This is the body and blade guard of a 329 g indoor quadcopter. Datum: craft centre, floor z = 0, nose toward −y.

- Guard four 200 mm propellers at x, y = ±130 mm, blade plane z = 69.
- Stand on the hub's flange, z = 36.8, between Ø76 and Ø83. The hub's rim rises inside it to z = 39.3.
- Clear four 4 mm square arms on the diagonals, top z = 41; their beds, 7 mm wide, out to radius 48 and up to z = 45; and their clamps, 14 mm wide, out to radius 43 and up to z = 48.6.
- Leave Ø70 free for electronics up to z = 68. There a Ø76 cover clamps the hull down; its spigot is Ø72.2, 2 mm deep.
- Carry a glued canopy on top, 8 mm light strips round the outside, and their paired 0.7 mm leads from each waist to the centre.
- Take bumps at 1 m/s (0.16 J) without marking walls.
- Mass up to 125 g; plan within 600 x 600 mm.
- 60,000 a year.

Soft contact and low mass point to bead foam, steamed in a two-part mould. Our grade weighs 150 g/L, and a solid body of this size would weigh about 250 g, twice the limit. I core it from below. Side walls are 3.6 mm and flat decks 4.1 mm, which, with 5 g for the lip described below, brings it to an estimated 113 g.

Open channels twist easily, so 3.2 mm braces zigzag across each waist and others tie the central well to the body's sides. The rings run from z = 45 to 73, so the blade tips turn inside them with about 8 mm to spare at the closest place. Ring walls lean 4 degrees to strip off their deep cores.

The well's wall stands on the hub's flange. Its ledge is at z = 68.3, so the cover squeezes the foam by 0.3 mm and nothing rattles. The leads press into 1.2 mm slots in the underside, narrower than the pair, and need no separate clips.

The strips' LEDs stand about 2 mm out from the outer wall, so with a plain wall they would meet the room's wall before the foam does, and could mark it. A foam lip therefore runs round the outer wall's foot, 4 mm out and from z = 45 to 49, with a top that rises to 49.5 at the wall. The strips belong above it, from z = 50 to 58, and I ask their designer to raise them 2.5 mm to there. At the LEDs' height the outer wall has leaned in 0.6 mm, so the lip stands 4 + 0.6 - 2.1 = 2.5 mm past them, and foam meets a flat wall first. The lip stops for 12 mm at each waist, where the leads leave their slot and climb to the strip; the waists lie too far back to meet a flat wall. With the lip the hull measures 526 x 546 mm in plan.

The model, in CadQuery:

```python
"""Hull."""

import math
import cadquery as cq

ROTOR_PITCH = 260
HUB_TURN = 45
WALL, THIN_WALL = 1.2, 1  # of the mouldings
DRAFT, SLIGHT_DRAFT, SHUT_OFF = 1, 0.6, 3.5  # the last on edges beside which a mould's halves shut on each other
HULL_Z0, HULL_PARTING, BRIDGE_Z, HULL_Z1 = 45, 45.6, 67, 73
BELLY_Z, POCKET_Z = 34, 57.5  # keel and pocket floors
FOAM_DRAFT, RING_DRAFT = 2, 4  # the deep ring walls need more, to strip off their cores
HULL_WALL, HULL_CROWN, HULL_FLAT, CHANNEL_Z, DECK_EDGE = 3.6, 3.15, 4.1, 69.5, 7
HULL_RIBS = ((-1, 315), (1, 45))  # front and rear ring: bearing of the rib across the channel
WAIST_BRACES, WELL_BRACE, BRACE_T, BRACE_Z = ((106, 12), (130, -6), (156, 14)), ((27, 29), (50, 35)), 3.2, 50
KEEL_INSET = (0.4, 0.15)  # at its bottom and at the hull
ROOF_OPENING = ((15, -104), (24, -70), (30.2, -42), (30.2, 38), (24, 65), (14, 112))  # half of it, under the canopy
WAIST_ARCH, WELL_ARCH = (27, 53), (17, 61)  # half width and top of the gaps in the keel and in the well's wall
END_ARCHES = ((17, -194, -180), (19.5, 182, 196))  # half width and ends of the gaps in the spine's walls, where they double a ring's
FRONT_BORE = (111, 117, 125, 122, 120, 118, 114, 121, 128, 125, 121, 113)
REAR_BORE = (109, 108, 110, 116, 121, 119, 112, 116, 120, 117, 120, 114)
RING_CROWN = ((22.5, 56), (20.8, 61), (17.8, 65.4), (13.8, 69), (9.2, 71.6), (4.4, HULL_Z1))
RING_LIP_Z, RING_LIP = 69.8, ((1.9, 70.9), (2.5, 72), (3.7, 73.1), (5.6, 74.5))  # the rounding from bore to ridge
RIM = ((0, -257), (35, -258), (70, -264), (105, -271), (140, -271), (178, -260), (212, -237), (240, -203), (255, -162), (259, -120),
       (254, -78), (242, -45), (231, -20), (228, 3), (231, 26), (241, 52), (253, 88), (256, 130), (248, 173), (228, 211), (197, 241),
       (158, 259), (118, 266), (78, 258), (46, 239), (24, 218), (10, 206), (0, 203))
FRONT_POCKET = ((0, -199), (-17, -222), (-42, -243), (0, -241), (42, -243), (17, -222))
WAIST_POCKET = ((182, 3), (199, -5), (216, -21), (213, 3), (216, 26), (199, 11))
INNER_POCKET = ((118, 3), (85, 10), (56, 24), (57, 2), (56, -21), (85, -6))
POCKET_CORNER, POCKET_DRAFT = 2, 5
FUSELAGE = ((-198, 9, 64, 2.6), (-175, 16, 73, 3.2), (-150, 18.5, 77, 3.6), (-125, 20, 80, 3.6), (-100, 25, 84, 3.2), (-75, 34, 88, 2.9),
            (-50, 45, 91, 2.9), (-20, 53, 92, 2.9), (10, 54, 92, 2.9), (40, 52, 89, 2.8), (70, 37, 84, 2.9), (100, 26, 80, 3.4),
            (125, 22, 77.5, 4), (160, 20.5, 75.5, 4.4), (200, 15, 73.5, 4.4))
FUSELAGE_Z0, FUSELAGE_SECTIONS = HULL_Z0 + 0.5, 28
BELLY_HALF, BELLY_FLAT = 98, 68  # half lengths at the hull and at the bottom
WELL_R = 38.1
LEDGE_R = 35.7
LID_R = 38
LEDGE_Z = 68
FOAM_SQUEEZE = 0.3
LEAD_SLOT_Y, LEAD_SLOT_W, LEAD_SLOT_Z = 3, 1.2, 48.5  # 0.2 narrower than a light strip's two leads, which are pressed into it
LEAD_CLIP_X, LEAD_CLIP_W = (78, 170, 198), 9.5  # slotted tabs that hold the leads where no wall or brace does
RIM_LIP, RIM_LIP_Z = 4, (49, 49.5)  # stands out past the LEDs of the light strips above it; its top at the edge and at the wall
RIM_LIP_GAP = (227.5, 12)  # where the strips' leads climb: its start, just within the waist's wall, and its width
ARM_Z, ARM_W = 39, 4
SOCKET_BORE = ARM_W + 0.05
SOCKET_Z0 = ARM_Z - ARM_W / 2 - WALL
HUB_R = 41.5
HUB_FLOOR = SOCKET_Z0 + THIN_WALL
BEAM_R = 48
BEAM_Z0 = 45
CLAMP_W = 14
CLAMP_T = 2
CLAMP_GAP = 0.3
CLAMP_Z = BEAM_Z0 + CLAMP_GAP
POST_Z = 60
BLADE = ((0, 4.5, -4.5, 0, 2.6, 0), (5, 5.5, -5, 9, 2.3, 0.1), (10, 6.5, -8, 17, 1.9, 0.4), (15, 7, -13.5, 20, 1.6, 0.8),
         (20, 7, -17, 21, 1.5, 1.1), (25, 7, -16.8, 21, 1.4, 1.1), (50, 6.5, -13.5, 17, 1.2, 0.9), (75, 6, -10, 13, 1.1, 0.7),
         (100, 5.5, -6.5, 10, 1, 0.4))
SLOPE, FOAM_SLOPE, RING_SLOPE, SHUT_SLOPE = (math.tan(math.radians(a)) for a in (DRAFT, FOAM_DRAFT, RING_DRAFT, SHUT_OFF))
UP = cq.Vector(0, 0, 1)


def turned(x, y, angle):
    a = math.radians(angle)
    return x * math.cos(a) - y * math.sin(a), x * math.sin(a) + y * math.cos(a)


def peg(d, root, tip, draft=DRAFT):
    """A boss or core pin of diameter d at height root, which tapers toward height tip."""
    length = abs(tip - root)
    return cq.Solid.makeCone(d / 2, d / 2 - length * math.tan(math.radians(draft)), length, cq.Vector(0, 0, root), cq.Vector(0, 0, tip - root))


def brick(x0, x1, y0, y1, root, tip, draft=0):
    """A block that tapers from height root toward height tip."""
    if not draft:
        return cq.Solid.makeBox(x1 - x0, y1 - y0, abs(tip - root), cq.Vector(x0, y0, min(root, tip)))
    less = abs(tip - root) * math.tan(math.radians(draft))
    ends = [cq.Wire.makePolygon([cq.Vector(x0 + s, y0 + s, z), cq.Vector(x1 - s, y0 + s, z), cq.Vector(x1 - s, y1 - s, z), cq.Vector(x0 + s, y1 - s, z)],
                                close=True) for s, z in ((0, root), (less, tip))]
    return cq.Solid.makeLoft(ends, True)


def contour(points, out, z):
    """A smooth closed line through the points, which run anticlockwise, moved outward by out."""
    spots, run = [cq.Vector(x, y, z) for x, y in points], [0]
    for a, b in zip(spots, spots[1:] + spots[:1]):
        run.append(run[-1] + (b - a).Length)
    line = cq.Edge.makeSpline(spots, periodic=True, parameters=run)
    moved = [p + line.tangentAt(u, mode="parameter").cross(UP) * out for p, u in zip(spots, run)]
    return cq.Wire.assembleEdges([cq.Edge.makeSpline(moved, periodic=True, parameters=run)])


def rim_points():
    """The whole outer wall, from the tail round the nose."""
    return [(-x, y) for x, y in RIM[:0:-1]] + list(RIM[:-1])


def bore_points(radii, side):
    spots = [turned(r, 0, 360 * k / len(radii)) for k, r in enumerate(radii)]
    return [(ROTOR_PITCH / 2 + x, side * ROTOR_PITCH / 2 + y) for x, y in spots]


def drafted(points, out, way, *zs):
    """A wall that stands out from the points at the parting, and leans from there outward (1) or inward (-1)."""
    return [contour(points, out + way * abs(z - HULL_PARTING) * RING_SLOPE, z) for z in zs]


def ring_bore(points):
    """A ring's bore, drafted from the parting and rounded at the top."""
    rows = drafted(points, 0, 1, HULL_Z0 - 1, HULL_PARTING, RING_LIP_Z)
    lip = cq.Solid.makeLoft([rows[-1], *(contour(points, out, z) for out, z in RING_LIP)])
    return cq.Solid.makeLoft(rows, True).fuse(lip, glue=True).clean()


def pocket(points, wall=0, under=0):
    """A three-sided pocket with drafted walls, or the same grown by its wall and its floor."""
    spots = [cq.Vector(x, y, 0) for x, y in points]
    sides = [cq.Edge.makeThreePointArc(spots[k], spots[k + 1], spots[(k + 2) % 6]) for k in (0, 2, 4)]
    plan = cq.Face.makeFromWires(cq.Wire.assembleEdges(sides))
    plan = plan.fillet2D(POCKET_CORNER, plan.Vertices())
    ends = []
    for z in (POCKET_Z - under, HULL_Z1 + 2):
        out, arcs = wall + (z - POCKET_Z) * math.tan(math.radians(POCKET_DRAFT)), []
        for e in plan.Edges():
            # outward, the corners' radii grow, and those of the sides, which bulge into the pocket, shrink
            c, r = e.arcCenter(), e.radius()
            scale = 1 + (out if r < POCKET_CORNER + 0.01 else -out) / r
            arcs.append(cq.Edge.makeThreePointArc(*(c + (e.positionAt(t) - c) * scale + UP * z for t in (0, 0.5, 1))))
        ends.append(cq.Wire.assembleEdges(arcs))
    return cq.Solid.makeLoft(ends, True)


def arch(y, half, top, fullness):
    """A superellipse arch that leans in by the draft."""
    high, spots = top - FUSELAGE_Z0, []
    for k in range(17):
        c, s = math.cos(k * math.pi / 16), abs(math.sin(k * math.pi / 16))
        r = (abs(c) ** fullness + s ** fullness) ** (-1 / fullness)
        spots.append(cq.Vector((half - FOAM_SLOPE * high * s * r) * c * r, y, FUSELAGE_Z0 + high * s * r))
    return cq.Edge.makeSpline(spots, parameters=list(range(17)))


def fuselage_row(y):
    """Half width, top and fullness at y, on smooth curves through the rows."""
    stations = [row[0] for row in FUSELAGE]
    curve = cq.Edge.makeSpline([cq.Vector(*row[1:]) for row in FUSELAGE], parameters=stations)
    return curve.positionAt(y, mode="parameter").toTuple()


def fuselage_stations(short=0):
    first, last = FUSELAGE[0][0] + short, FUSELAGE[-1][0] - short
    return [first + (last - first) * k / (FUSELAGE_SECTIONS - 1) for k in range(FUSELAGE_SECTIONS)]


def fuselage():
    arches = [arch(y, *fuselage_row(y)) for y in fuselage_stations()]
    return cq.Solid.makeLoft([cq.Wire.assembleEdges([a, cq.Edge.makeLine(a.endPoint(), a.startPoint())]) for a in arches])


def fuselage_plan(stations, inset, z):
    side = [cq.Vector(fuselage_row(y)[0] - inset, y, z) for y in stations]
    other = [cq.Vector(-p.x, p.y, z) for p in reversed(side)]
    left, right = (cq.Edge.makeSpline(p, parameters=list(range(len(side)))) for p in (side, other))
    return cq.Wire.assembleEdges([left, cq.Edge.makeLine(side[-1], other[0]), right, cq.Edge.makeLine(other[-1], side[0])])


def belly():
    """The keel under the fuselage, with a ramp at each end."""
    rows = zip((BELLY_FLAT, BELLY_HALF), KEEL_INSET, (BELLY_Z, FUSELAGE_Z0 + 0.5))
    return cq.Solid.makeLoft([fuselage_plan([reach * k / 6 for k in range(-6, 7)], inset, z) for reach, inset, z in rows], True)


def fuselage_core(wall):
    """The room under the fuselage's arch."""
    sections, low = [], BELLY_Z - 1
    for y in fuselage_stations(wall + 0.1):
        half, top, fullness = fuselage_row(y)
        flare, rise, _ = (b - a for a, b in zip(fuselage_row(y - 0.5), fuselage_row(y + 0.5)))
        roof = arch(y, half - wall * math.hypot(1, flare) - KEEL_INSET[0], top - wall * math.hypot(1, rise), fullness)
        right, left = roof.startPoint(), roof.endPoint()
        feet = [cq.Vector(p.x + math.copysign((FUSELAGE_Z0 - low) * SLOPE, p.x), y, low) for p in (left, right)]
        sections.append(cq.Wire.assembleEdges([roof, *(cq.Edge.makeLine(p, q) for p, q in zip([left, *feet], [*feet, right]))]))
    return cq.Solid.makeLoft(sections)


def roof_opening(floor):
    """The opening under the canopy, which widens upward from its floor."""
    lower = [cq.Vector(x, y, floor) for x, y in (*ROOF_OPENING, *((-x, y) for x, y in ROOF_OPENING[::-1]))]
    normals = [(b - a).cross(UP).normalized() for a, b in zip(lower, lower[1:] + lower[:1])]
    high = 30
    upper = [p + (m + n) * (high * SHUT_SLOPE / (1 + m.dot(n))) + UP * high for p, m, n in zip(lower, normals[-1:] + normals, normals)]
    sides = [(lower[k - 1], lower[k], upper[k], upper[k - 1]) for k in range(len(lower))]
    faces = [cq.Face.makeFromWires(cq.Wire.makePolygon(p, close=True)) for p in (lower, upper, *sides)]
    return cq.Solid.makeSolid(cq.Shell.makeShell(faces))


def brace(start, end, low, thick=BRACE_T):
    """An upright rib from one place in plan to another, thinnest at its lower edge."""
    run = cq.Vector(*end) - cq.Vector(*start)
    place = cq.Location(cq.Plane(origin=(*start, 0), xDir=run, normal=(0, 0, 1)))
    return brick(0, run.Length, -thick / 2, thick / 2, low, LEDGE_Z + 30, -SLIGHT_DRAFT).moved(place)


def arm_notch():
    """Room for a clamp and its screws' heads; beyond it the hull rests on the arm."""
    half, low = CLAMP_W / 2 + 0.5, BELLY_Z - 1
    clamp = brick(LEDGE_R - 5, BEAM_R + 0.5, -half, half, CLAMP_Z + CLAMP_T + 2, low, -FOAM_DRAFT)
    return clamp.fuse(brick(HUB_R, 2 * HUB_R, -SOCKET_BORE / 2, SOCKET_BORE / 2, ARM_Z + ARM_W / 2, low, -2 * FOAM_DRAFT)).clean()


def lead_slot(start):
    """The slot for a strip's leads, from x = start out through the left waist."""
    half = LEAD_SLOT_W / 2
    return brick(start, ROTOR_PITCH, LEAD_SLOT_Y - half, LEAD_SLOT_Y + half, LEAD_SLOT_Z, BELLY_Z - 1, -DRAFT)


def cored(solid, cores, z):
    """The solid less cores that lie inside it and open only in its flat underside at height z."""
    def flat(f):
        return f.geomType() == "PLANE" and abs(f.Center().z - z) < 0.01 and abs(f.normalAt().z) > 0.99

    inner = [f for core in cores for f in core.Faces()]
    mouths = [f for f in inner if flat(f)]
    lips = [lip for f in solid.Faces() if flat(f) for lip in f.cut(*mouths).Faces()]
    return cq.Solid.makeSolid(cq.Shell.makeShell([*lips, *(f for f in (*solid.Faces(), *inner) if not flat(f))]))


def channel_core(bores):
    """The channels under the left rings, bridges and pockets."""
    t, low, rim = HULL_WALL, HULL_Z0 - 1, rim_points()
    line = cq.Edge.makeSpline([cq.Vector(*p) for p in RING_CROWN], parameters=list(range(len(RING_CROWN))))
    ceiling = [cq.Vector(*p) + UP.cross(line.tangentAt(k, mode="parameter")) * HULL_CROWN for k, p in enumerate(RING_CROWN[:-1])]
    crowns = [cq.Solid.makeLoft([contour(b, p.x, p.y) for p in (*ceiling, cq.Vector(t, CHANNEL_Z))]) for b in bores]
    deck = cq.Solid.makeLoft([contour(rim, out, z) for out, z in ((-1, low - 1), (-1, BRIDGE_Z - DECK_EDGE - 1.5), (1.2 - DECK_EDGE, BRIDGE_Z - HULL_FLAT))], True)
    wall = cq.Solid.makeLoft([contour(rim, -t - (z - HULL_PARTING) * RING_SLOPE, z) for z in (low, HULL_Z1)], True)
    walls = [cq.Solid.makeLoft([contour(b, t + (z - HULL_PARTING) * RING_SLOPE, z) for z in (low - 1, HULL_Z1)], True) for b in bores]
    walls += [pocket(p, t - 0.3, HULL_FLAT) for p in (WAIST_POCKET, INNER_POCKET, FRONT_POCKET)]
    walls.append(cq.Solid.makeLoft([fuselage_plan(fuselage_stations(), inset, z) for inset, z in ((0, low - 1), (-0.6, HULL_Z1))], True))
    rib = brace((BLADE[-1][0], 0), (1.5 * BLADE[-1][0], 0), low - 1)
    walls += [rib.moved(cq.Location((ROTOR_PITCH / 2, side * ROTOR_PITCH / 2, 0), (0, 0, 1), a)) for side, a in HULL_RIBS]
    walls += [brace(a, b, low - 1) for a, b in zip(WAIST_BRACES, WAIST_BRACES[1:])]
    walls += [brace((x, LEAD_SLOT_Y - LEAD_CLIP_W / 2), (x, LEAD_SLOT_Y + LEAD_CLIP_W / 2), low - 1, HULL_FLAT) for x in LEAD_CLIP_X]
    half = brick(HULL_FLAT / 2, 2 * ROTOR_PITCH, -2 * ROTOR_PITCH, 2 * ROTOR_PITCH, HULL_Z0, HULL_Z1, DRAFT)
    core = (
        cq.Workplane(obj=deck)
        .union(cq.Workplane().add(crowns))
        .intersect(wall.intersect(half).clean())
        .cut(cq.Workplane().add(walls))
    )
    return core.solids().vals()


def make_hull():
    """Built as its left half, and mirrored."""
    bores, rim, reach = [bore_points(FRONT_BORE, -1), bore_points(REAR_BORE, 1)], rim_points(), 2 * ROTOR_PITCH
    crowns = [cq.Solid.makeLoft([contour(b, out, z) for out, z in RING_CROWN]) for b in bores]
    holes = [*(ring_bore(b) for b in bores), *(pocket(p) for p in (WAIST_POCKET, INNER_POCKET, FRONT_POCKET))]
    start, width = RIM_LIP_GAP
    holes.append(brick(start, ROTOR_PITCH, LEAD_SLOT_Y - width / 2, LEAD_SLOT_Y + width / 2, HULL_Z0 - 1, RIM_LIP_Z[1] + 1, -FOAM_DRAFT))
    # below the crowns the deck is wide enough for the lip
    deck = cq.Solid.makeLoft([contour(rim, out, z) for out, z in ((2 + 2 * RIM_LIP, HULL_Z0 - 2), (2, RING_CROWN[0][1] - 1), (2, BRIDGE_Z - DECK_EDGE), (2 - DECK_EDGE, BRIDGE_Z))], True)
    left = brick(0, reach, -reach, reach, 0, reach)
    # the outer wall, with the lip round its foot
    foot = drafted(rim, RIM_LIP, -1, HULL_Z0, HULL_PARTING, RIM_LIP_Z[0])
    wall = cq.Solid.makeLoft([*foot, *drafted(rim, 0, -1, RIM_LIP_Z[1], HULL_PARTING + 30)], True).intersect(left).clean()
    spine = fuselage().fuse(belly()).clean().intersect(left).clean()
    ledge, top, (half_gap, gap_z) = LEDGE_Z + FOAM_SQUEEZE, LEDGE_Z + 30, WAIST_ARCH
    braces = [brace(*((x, s * y) for x, y in WELL_BRACE), BRACE_Z) for s in (1, -1)]
    braces.append(brace((WELL_R, LEAD_SLOT_Y), (1.5 * WELL_R, LEAD_SLOT_Y), gap_z + 0.5, HULL_WALL))
    vault = fuselage_core(HULL_WALL).cut(peg(2 * (WELL_R + HULL_WALL), HUB_FLOOR, top, draft=-SLIGHT_DRAFT), *braces).clean()
    # the well, whose wall stands on the hub's flange, and the ledge for the upper cover
    well = [peg(2 * WELL_R, HUB_FLOOR - 0.5, ledge - HULL_WALL, draft=SLIGHT_DRAFT),
            peg(2 * LID_R + 0.4, ledge, top, draft=-DRAFT), roof_opening(ledge)]
    ledge_bore = peg(2 * LEDGE_R, ledge, POST_Z)
    # notches for the arms, and an arch through the well's wall
    notches = [arm_notch().rotate(cq.Vector(0, 0, 0), UP, a) for a in (HUB_TURN, -HUB_TURN)]
    notches.append(brick(-WELL_ARCH[0], WELL_ARCH[0], -HUB_R - 4, HUB_R + 4, BELLY_Z - 1, WELL_ARCH[1], FOAM_DRAFT))
    gap = brick(HUB_R + 3, 1.5 * WELL_R, LEAD_SLOT_Y - half_gap, LEAD_SLOT_Y + half_gap, BELLY_Z - 1, gap_z, FOAM_DRAFT)
    body = (
        cq.Workplane(obj=deck)
        .union(cq.Workplane().add(crowns))
        .intersect(wall)
        .cut(cq.Workplane().add(holes))
        .union(spine)
        .cut(cq.Workplane().add([vault, *notches]))
        .cut(well[0].fuse(*well[1:]).clean())
    )
    shell = cored(body.val(), channel_core(bores), HULL_Z0)
    gaps = [lead_slot(0).fuse(gap).clean(), *(brick(-half, half, y0, y1, HULL_Z0 - 1, WELL_ARCH[1], RING_DRAFT) for half, y0, y1 in END_ARCHES)]
    half = cq.Workplane(obj=cq.Workplane(obj=shell).cut(cq.Workplane().add(gaps)).solids().val())
    return half.union(half.mirror("YZ"), glue=True).cut(ledge_bore, clean=False)


result = make_hull()
```
